This gear turns the axle of a guided vehicle's drive wheel. It is driven by a 13-tooth pinion of normal module 2, 20 degrees pressure angle, 15 degrees left-hand helix and profile shift +0.35, at 62.1 mm centre distance; the pinion's teeth are 30 mm long. The gear sits on a 30.03 mm shaft seat between a 43 mm collar and a spacer, which stand 26 mm apart. A key 8 mm wide and 22 mm long rises 3 mm from the seat. The room round the gear is 104 mm across at its narrowest. Torque is 67 Nm, with peaks of 134 Nm in both directions, at 201 rpm in oil. We need 400 a year.

The centre distance fixes the count: 2 × 62.1 × cos 15° / 2 − 13 = 47 teeth. The helix is right-hand, and a shift of −0.35 balances the pinion's, which leaves a tip diameter of 99.9 mm inside the 104 mm room.

At peak the tooth force is 134 / 0.0487 = 2.75 kN on a small pinion, so flank pressure governs. That calls for case-hardened 16MnCr5: turned from bar, hobbed, hardened, then the bore ground and the flanks honed from it.

I use the full 26 mm as face width and leave the blank a plain disc, which is simple to turn and stays flat in hardening. The bore is a press fit on the seat, with a keyway 3.3 mm deep. If the key alone took the peak, its 14 mm straight length would see 8.9 kN / (14 × 3) = 213 MPa, which is acceptable for a reserve.

CAD program (CadQuery, mm):

```python
"""Output gear."""

import math
import cadquery as cq

EDGE = 0.5  # lead-in chamfer
HELIX, PRESSURE_ANGLE, BACKLASH = 15, 20, 0.08
SLOW_MODULE = 2
OUTPUT_TEETH = 47
SLOW_SHIFT = 0.35
SLOW_W = 26
OUTPUT_GEAR = dict(module=SLOW_MODULE, teeth=OUTPUT_TEETH, shift=-SLOW_SHIFT, helix=HELIX)
OUTPUT_KEY = (8, 7, 22, 4, 3.3)
OUTPUT_SEAT_D = 30


def polar(radius, angle):
    return radius * math.cos(math.radians(angle)), radius * math.sin(math.radians(angle))


def pitch_d(gear):
    return gear["module"] * gear["teeth"] / math.cos(math.radians(gear["helix"]))


def tip_d(gear):
    return pitch_d(gear) + 2 * gear["module"] * (1 + gear["shift"])


def root_d(gear):
    return tip_d(gear) - 4.5 * gear["module"]


def lead(gear):
    return math.pi * pitch_d(gear) / math.tan(math.radians(gear["helix"]))


def half_tooth(gear, d, backlash=BACKLASH):
    """Half the angle that an involute tooth takes at the diameter d."""
    normal = math.radians(PRESSURE_ANGLE)
    across = math.atan(math.tan(normal) / math.cos(math.radians(gear["helix"])))
    there = math.acos(min(1, pitch_d(gear) * math.cos(across) / d))
    at_pitch = (math.pi / 2 + 2 * gear["shift"] * math.tan(normal)) / gear["teeth"] - backlash / pitch_d(gear)
    return math.degrees(at_pitch + math.tan(across) - across - math.tan(there) + there)


def toothed(gear, z, turn=0):
    """A gear's section at z, with a tooth at the angle turn."""
    ds = [root_d(gear) + (tip_d(gear) - root_d(gear)) * k / 5 for k in range(6)]
    step = 360 / gear["teeth"]
    section = cq.Workplane("XY", origin=(0, 0, z)).moveTo(*polar(ds[0] / 2, turn - half_tooth(gear, ds[0])))
    for middle in (turn + step * k for k in range(gear["teeth"])):
        rising = [polar(d / 2, middle - half_tooth(gear, d)) for d in ds]
        falling = [polar(d / 2, middle + half_tooth(gear, d)) for d in reversed(ds)]
        section = (
            section.spline(rising[1:], includeCurrent=True)
            .threePointArc(polar(ds[-1] / 2, middle), falling[0])
            .spline(falling[1:], includeCurrent=True)
            .threePointArc(
                polar(ds[0] / 2, middle + step / 2),
                polar(ds[0] / 2, middle + step - half_tooth(gear, ds[0])),
            )
        )
    return section.close()


def helical_teeth(gear, start, end, middle):
    """Teeth from start to end; at z = middle one of them points along +x."""
    twist = 360 / lead(gear)
    return toothed(gear, start, twist * (start - middle)).twistExtrude(end - start, twist * (end - start))


gear = OUTPUT_GEAR
width = SLOW_W
bore = OUTPUT_SEAT_D
key = OUTPUT_KEY

bore_cut = (
    cq.Workplane("XZ")
    .polyline([
        (0, 0),
        (bore / 2 + EDGE, 0),
        (bore / 2, EDGE),
        (bore / 2, width - EDGE),
        (bore / 2 + EDGE, width),
        (0, width),
    ])
    .close()
    .revolve(360, (0, 0), (0, 1))
)
keyway = cq.Workplane("XY").box(bore / 2 + key[4], key[0], width, centered=(False, True, False))

result = helical_teeth(gear, 0, width, width / 2).cut(bore_cut).cut(keyway)
```
